Behind a service door in the side of a cleaning robot, one small bracket has to hold the door shut and steady a drain hose. It mounts on a flat upright sheet with M4 threads in a level row, at the middle and 40 mm to each side. The door carries two magnets, 10 mm across and 164 mm apart on the same level, whose faces lie 94 mm out from the sheet. The hose, 31 mm thick, stands upright in a clip that is held by the middle screw; the hose's centre is about 44 mm out from the sheet. Each magnet pulls with some 20 N, and a person leaning on the door presses each point with 100 N. It is damp in there. One goes into each of 1,500 robots a year.

The magnets need steel to grip, so the bracket is mild steel and no separate catch plates are required. I bend it from one strip, 24 mm wide and 1.9 mm thick, into a hat: a base on the sheet, two legs 120 mm apart, and at each leg's end a foot turned outward to 92 mm from the middle. The foot's face lies 94 mm out and covers the whole magnet, 82 mm from the middle. The hose stands between the legs with more than 40 mm free on each side.

When somebody leans on the door, 100 N acts 22 mm outside the leg. That bends the strip with 2.2 N m, about 150 MPa, below the 235 MPa of S235. The legs pass the push straight into the sheet behind them. The magnets' own pull is far smaller. Three 4.5 mm holes take the screws, and zinc plating is thin enough not to weaken the magnets' grip.

The model, in CadQuery:

```python
"""Hose bracket."""

import cadquery as cq

THIN = 1.9
SHEET = 3.04
BEND_R = 2
CLEAR = {3: 3.4, 4: 4.5, 5: 5.5, 6: 6.6, 8: 9}
MAGNET_X, MAGNET_SPAN = 250, 164
STAND_X = 153
FACE_X = STAND_X + SHEET

reach = MAGNET_X - FACE_X - THIN / 2
outer_r = BEND_R + THIN

# Half of the bent sheet's section, from the middle of the base to the end of the flange
bracket = (
    cq.Workplane("XZ")
    .hLineTo(60 + THIN / 2 - outer_r)
    .tangentArcPoint((outer_r, outer_r))
    .vLineTo(reach - THIN / 2 - BEND_R)
    .tangentArcPoint((BEND_R, BEND_R))
    .hLineTo(MAGNET_SPAN / 2 + 10)
    .vLine(THIN)
    .hLineTo(60 - THIN / 2 + outer_r)
    .tangentArcPoint((-outer_r, -outer_r))
    .vLineTo(THIN + BEND_R)
    .tangentArcPoint((-BEND_R, -BEND_R))
    .hLineTo(0)
    .close()
    .extrude(12, both=True)
    .mirror("YZ", union=True)
)

holes = (
    cq.Workplane("XY")
    .pushPoints([(-40, 0), (0, 0), (40, 0)])
    .circle(CLEAR[4] / 2)
    .extrude(THIN)
)

result = bracket.cut(holes)
```
